A desk riser stands at one end on two soft caps. This part joins the riser's two inner legs at the bottom, turns with them through 42° as the top moves, and carries the caps. Measure from the riser's middle plane.

- Legs: 20 mm square steel tube of 1.5 mm wall, centred 92 mm to each side, notched to suit this part and joined to it rigidly.
- Caps: soft plastic, 30 mm across and 23 mm long with a 3 mm end wall. They need at least 4 mm of wall round this part. Small nubs inside, 5 mm from the blind end, reach 0.5 mm below the surface they sit on.
- The caps should reach further out than the wheels at the other end, which end at 151 mm, and stay under the top, which ends at 200 mm.
- Load: up to 150 N upwards on one cap.
- The caps must stay on when the riser is lifted or dragged. 20,000 a year, indoors.

A round tube suits caps that roll slightly on the desk as the legs swing. I choose 20 mm outside diameter, as wide as the legs, so that each saddle joint can be welded across the leg's full width. It also leaves the caps 5 mm of wall. The 1.5 mm wall matches the legs, which makes an even weld.

The length is 328 mm. The caps then cover 144 to 167 mm from the middle, so they reach 16 mm past the wheels and stay well under the top.

Strength is no problem. With 150 N at the middle of a cap, 53.5 mm outside the leg's face, the moment is 8 N m. On a modulus of 375 mm³ that is 21 MPa, so mild steel S235 is enough, and it welds easily.

Each end has a groove 3 mm wide and 0.5 mm deep, centred 5 mm in, where the caps' nubs snap home. A 0.5 mm chamfer leads the caps on. Sawing and one turning program, used on both ends, make the part.

CAD program (CadQuery, mm):

```python
"""Foot tube."""

import cadquery as cq

FOOT_D = 20
FOOT_WALL = 1.5
FOOT_L = 328
GROOVE_AT = 5
GROOVE_W = 3
GROOVE_DEPTH = 0.5
CHAMFER = 0.5
SIDES = (-1, 1)

tube = (
    cq.Workplane("XY")
    .cylinder(FOOT_L, FOOT_D / 2)
    .faces("|Z")
    .edges()
    .chamfer(CHAMFER)
    .faces(">Z")
    .workplane()
    .hole(FOOT_D - 2 * FOOT_WALL)
)

grooves = (
    cq.Workplane("XZ")
    .pushPoints([(FOOT_D / 2, s * (FOOT_L / 2 - GROOVE_AT)) for s in SIDES])
    .rect(2 * GROOVE_DEPTH, GROOVE_W)
    .revolve(360, (0, 0, 0), (0, 1, 0))
)

result = tube.cut(grooves)
```
